A servo motor's stator has to be held, cooled and kept dry between two end pieces 41 mm apart, each with a recess of 89 mm, 4 mm deep. The steel stack is 85 mm across and 30 mm long and starts 3 mm behind the front joint. It has a keyway in its underside, 3.05 mm wide and 1.3 mm deep. An 84.8 mm guard ring follows it from behind. Peak torque is 8 Nm, and the stack must stay tight up to 110 °C. Eight M5 screws pass lengthwise at (±28.3, ±40.7) and (±40.7, ±28.3) mm from the axis. Four M2.5 screws from the front end in this part at (20.8, 43.3) mm and its quarter turns. There is water spray outside and 105 mm of width. We build 300 a year.

The section is the same along its length, so I saw it from a 6063 extrusion: barrel, flats, ribs and screw grooves come finished. The M2.5 holes lie 48 mm from the axis, outside the barrel's 47.5 mm radius, so ribs carry their threads.

The stack is shrunk into a bore of 84.9 mm, 0 to −0.03, against a shoulder. The fit of 0.10 to 0.13 mm outlasts the 0.09 mm of extra growth at 110 °C. Cold, it stretches the wall by at most 0.13/85, about 105 MPa, which 6063-T6 bears. A 3 mm dowel through the underside backs it up: 8 Nm at 42.5 mm is 188 N, or 27 MPa in shear.

Each end has a turned spigot of 88.94 × 3.8 mm with a groove for a 1 mm O-ring, squeezed by a fifth. The outside is painted.

CAD program (build123d, mm):

```python
"""Stator housing. z runs rearward along the axis, with the front joint at z = 13; the underside looks toward -y."""

from math import radians, tan
from build123d import *

SQUARE = 93
HALF = SQUARE / 2
FLANGE_T = 13
REAR_AT = 54
TIE = (28.3, 40.7)
TIES = [(sx * a, sy * b) for a, b in (TIE, TIE[::-1]) for sx in (1, -1) for sy in (1, -1)]
KEEPER = (20.8, 43.3)
KEEPERS = [KEEPER, (-KEEPER[1], KEEPER[0]), (-KEEPER[0], -KEEPER[1]), (KEEPER[1], -KEEPER[0])]
BARREL_D, TIE_GROOVE_D = 95, 6.6
RIB = [(16.4, 42.6), (19.1, HALF), (26.8, HALF), (27.1, 45.8), (25.3, 41.9), (27, 37)]
SPIGOT_D, SPIGOT_L, SPIGOT_PLAY = 89, 3.8, 0.06
SEAL_ROOT_D = 87.4
SEAL_GROOVE_W = 1.5
SEAL_LAND = 0.9
STATOR_D = 85
STACK_AT = 16
STACK_L = 30
STATOR_SEAT_D = STATOR_D - 0.1  # shrunk in with the housing at 130 C; it stays tight to 110 C
DOWEL_D = 3
DOWEL_L = 5
DOWEL_AT = STACK_AT + STACK_L / 2
DOWEL_HOLE_D = DOWEL_D - 0.02  # reamed under size, so that the m6 dowel stays tight in the warm housing
CHAMFER = 0.5
HOUSING_FROM, HOUSING_TO = FLANGE_T - SPIGOT_L, REAR_AT + SPIGOT_L
HOUSING_INSIDE = [(STATOR_SEAT_D + 1, HOUSING_TO), (STATOR_SEAT_D, HOUSING_TO - CHAMFER), (STATOR_SEAT_D, STACK_AT),
                  (STATOR_D - 3, STACK_AT), (STATOR_D - 3, HOUSING_FROM)]
SEAL_GROOVES = [(SEAL_ROOT_D, z, z + SEAL_GROOVE_W) for z in (HOUSING_FROM + SEAL_LAND, HOUSING_TO - SEAL_LAND - SEAL_GROOVE_W)]
KEEPER_TAP = 7
KEEPER_DRILL = 9


def half_section(*outlines):
    """The face to revolve about z."""
    with BuildSketch(Plane.XZ) as section:
        Polygon(*[(d / 2, z) for outline in outlines for d, z in outline], align=None)
    return section.sketch


def band(inner, outer, z0, z1):
    return half_section([(inner, z0), (outer, z0), (outer, z1), (inner, z1)])


def core(outline):
    """Closes an outline along the axis."""
    return [(0, outline[-1][1]), (0, outline[0][1])]


def housing_section():
    """The extrusion: a round barrel with four flats, and a rib beside each tie screw."""
    with BuildSketch() as section:
        Circle(BARREL_D / 2)
        Rectangle(SQUARE, SQUARE, mode=Mode.INTERSECT)
        with PolarLocations(0, 4):
            Polygon(*reversed(RIB), align=None)
            Polygon(*[(-x, y) for x, y in RIB], align=None)
        with Locations(*TIES):
            Circle(TIE_GROOVE_D / 2, mode=Mode.SUBTRACT)
    return section.sketch


def on_face(z, spots, up=True):
    """Places on a face at z that looks toward +z, or toward -z."""
    return [Location((x, y, z), (0 if up else 180, 0, 0)) for x, y in spots]


def blind_hole(d, depth, pilot_d=None, pilot_depth=None):
    """What a drill leaves below z = 0, with its point; a tapped hole is d wide to depth, and then its pilot."""
    pilot_d, pilot_depth = pilot_d or d, pilot_depth or depth
    steps = [(d, 0), (d, -depth), (pilot_d, -depth), (pilot_d, -pilot_depth)]
    with BuildPart() as hole:
        revolve(half_section(dict.fromkeys(steps), [(0, -pilot_depth - pilot_d / 2 * tan(radians(20))), (0, 0)]), Axis.Z)
    return hole.part


spigot = SPIGOT_D - SPIGOT_PLAY
spigots = [(spigot - 0.8, HOUSING_FROM), (spigot, HOUSING_FROM + 0.4), (spigot, HOUSING_TO - 0.4), (spigot - 0.8, HOUSING_TO)]
keeper_hole = blind_hole(2.5, KEEPER_TAP, 2.05, KEEPER_DRILL)
with BuildPart() as housing:
    extrude(Pos(0, 0, FLANGE_T) * housing_section(), REAR_AT - FLANGE_T, dir=(0, 0, 1))
    revolve(half_section(spigots, core(spigots)), Axis.Z)
    revolve(half_section(HOUSING_INSIDE, core(HOUSING_INSIDE)), Axis.Z, mode=Mode.SUBTRACT)
    for root, z0, z1 in SEAL_GROOVES:
        revolve(band(root, SPIGOT_D, z0, z1), Axis.Z, mode=Mode.SUBTRACT)
    with Locations(*on_face(FLANGE_T, KEEPERS, up=False)):
        add(keeper_hole, mode=Mode.SUBTRACT)
    with Locations(Plane((0, -HALF, DOWEL_AT), z_dir=(0, -1, 0))):
        Hole(DOWEL_HOLE_D / 2, DOWEL_L)

result = housing.part
```
